- Holds the end of a gas tube in line with a burner's mixing tube, in front of the burner door of a water heater, and lets room air reach the jet.
- Datum: the mixing tube's axis, and the heater's axis, 202.2 mm behind the door's outer face. The door is stainless steel, curved to that radius.
- The mixing tube's bell mouth is about 40 mm across and stands 210 mm from the heater's axis.
- The gas tube ends in a holder 15 mm in diameter. A clip in its groove bears on the bracket's door side, 228 mm from the heater's axis. Outside, a 19 mm hexagon rests against the bracket, 1.5 mm further out.
- Load: 50 N along the tube, from fitting work or a knock.
- Warm, sometimes damp air.
- Yearly quantity: 100,000.

The jet needs a firm seat on the axis and free air all round, so the bracket is a yoke: a flat front on two slanted legs, open above and below. It is 1.5 mm stainless steel 430, spot welded to the door, which is stainless too. The thickness fills the space between clip and hexagon.

The front measures 36 mm between its corners and carries a 15.3 mm hole, so the 15 mm holder enters freely and stays centred. The legs spread toward the door and pass the bell mouth with about 6 mm of air on each side. Each foot lies between 9 and 13 degrees from the centre and is set to the door's slant there.

The weakest place is beside the hole, where 10.7 mm of the 26 mm width remains. Taking the front as a beam on two supports, 50 N over 36 mm gives 450 N mm, or about 112 MPa, well below yield.

It is pierced, bent and cut off in a progressive die, with inside bends of one sheet thickness.

CAD program (CadQuery, mm):

```python
"""Orifice bracket."""

from math import cos, hypot, radians, sin
import cadquery as cq

TANK_R = 199
SHELL_T = 2.5
BORE_R = TANK_R - SHELL_T
SKIRT_T = 1.5
SKIRT_R = BORE_R + SKIRT_T
SPACER_L = 3
HATCH_DOOR_R = SKIRT_R + SPACER_L
HATCH_DOOR_T = 1.2
HATCH_FACE = HATCH_DOOR_R + HATCH_DOOR_T
BRACKET_T = 1.5
BRACKET_BEND = 1.5
YOKE_W = 26
YOKE_Y = -228
YOKE_TOP, YOKE_FOOT = 18, (9, 13)  # half its flat; the angles between which a foot lies on the door
HOLDER_D = 15
YOKE_HOLE = HOLDER_D + 0.3


def spot(angle, r):
    return r * sin(radians(angle)), -r * cos(radians(angle))


def right_face(points, t):
    """The corners of a sheet's other face, t to the right of the points."""
    normals = []
    for (x0, y0), (x1, y1) in zip(points, points[1:]):
        length = hypot(x1 - x0, y1 - y0)
        normals.append(((y1 - y0) / length, (x0 - x1) / length))
    corners = []
    for (x, y), (ax, ay), (bx, by) in zip(points, normals[:1] + normals, normals + normals[-1:]):
        k = t / (1 + ax * bx + ay * by)
        corners.append((x + k * (ax + bx), y + k * (ay + by)))
    return corners


YOKE_HALF = [spot(a, HATCH_FACE + 0.1) for a in reversed(YOKE_FOOT)] + [(YOKE_TOP, YOKE_Y)]
YOKE_LINE = [(-x, y) for x, y in YOKE_HALF] + YOKE_HALF[::-1]
YOKE_BENDS = [BRACKET_BEND + BRACKET_T, BRACKET_BEND, BRACKET_BEND, BRACKET_BEND + BRACKET_T]
YOKE_BACK = right_face(YOKE_LINE, BRACKET_T)
BACK_BENDS = [BRACKET_BEND, BRACKET_BEND + BRACKET_T, BRACKET_BEND + BRACKET_T, BRACKET_BEND]

bracket = (
    cq.Workplane("XY")
    .polyline(YOKE_LINE + YOKE_BACK[::-1])
    .close()
    .extrude(YOKE_W / 2, both=True)
)

# both faces of each bend
for (x, y), r in zip(YOKE_LINE[1:-1] + YOKE_BACK[1:-1], YOKE_BENDS + BACK_BENDS):
    bracket = bracket.edges(cq.selectors.NearestToPointSelector((x, y, 0))).fillet(r)

# hole for the holder, through the flat
punch = cq.Workplane("XZ", origin=(0, YOKE_Y, 0)).circle(YOKE_HOLE / 2).extrude(6, both=True)

result = bracket.cut(punch)
```
